Titrant bottles and cells breathe through glass tubes filled with molecular sieve, so that no damp air gets in. Each tube needs a closure at its upper end that keeps the filling in and still lets air pass.

- Tube end: 16 mm bore, 19 mm outside, cut square, with normal glass tolerances.
- The closure is pushed in and pulled out by hand whenever the sieve is renewed. It must not fall out or crack the glass.
- Air moves only as fast as a burette or a small pump displaces liquid.
- In some laboratories the vapour is led away, so a soft hose of 5 mm bore must push on.
- Methanol vapour, 5 to 40 °C.
- Two in each instrument, 2,000 a year.

Glass bores vary, so the closure should give way and not the tube. I mould it in TPE, with no separate seal.

The plug is 6 mm long and 17 mm across at its top, 1 mm over the bore, and its end tapers to 15.4 mm to start it. It is hollow, with a wall of 1.2 to 2.1 mm, so it folds inward under the squeeze and presses gently on the glass.

A 20 mm flange, 2 mm thick, sits on the tube's end and stops the plug. It stands 0.5 mm proud of the 19 mm glass all round, enough for a fingernail.

Air passes through a 2 mm hole in a nipple that rises 10 mm above the glass. The nipple is 5.2 mm across near its tip and 6 mm at its root, so a 5 mm hose tightens as it goes on. Its rounded tip leads the hose. The part is round throughout, and being soft it strips off its core easily.

The cap alone doesn't keep the filling in. Molecular sieve is commonly sold in beads of about 1.6 to 2.5 mm, so when a tube is tipped, small beads can pass the 2 mm hole and others can lodge in it and stop the air. I therefore close the tube with a pad and the cap together: the sieve is filled only to 10 mm below the rim, and a loose pad of cotton wool 5 mm thick goes on it. The 6 mm plug leaves 4 mm for the pad, so it grips the pad's edge and holds it in place, while air still passes through the wool. This goes into the instructions for renewing the sieve. The pad is pulled from plain cotton wool, so the model below shows only the cap.

The model, in CadQuery:

```python
"""Drier cap. A soft, vented plug with a hose nipple.

It goes in over a 5 mm pad of cotton wool, which keeps the sieve out of the vent.
"""

import cadquery as cq

DRIER_BORE = 8

outer = [
    (DRIER_BORE - 0.3, -6),
    (DRIER_BORE + 0.4, -4.5),
    (DRIER_BORE + 0.5, 0),
    (10, 0),
    (10, 2),
    (3, 2.5),
    (2.6, 10),
]
room = [(1, 10), (1.1, 0.3), (6.4, 0), (6.5, -6)]

section = (
    cq.Sketch()
    .polygon(outer + room + outer[:1])
    .vertices(cq.selectors.NearestToPointSelector((10, 2, 0)))
    .fillet(0.8)
    .reset()
    .vertices(cq.selectors.NearestToPointSelector((2.6, 10, 0)))
    .fillet(1)
    .reset()
)

result = cq.Workplane("XZ").placeSketch(section).revolve(360, (0, 0, 0), (0, 1, 0))
```
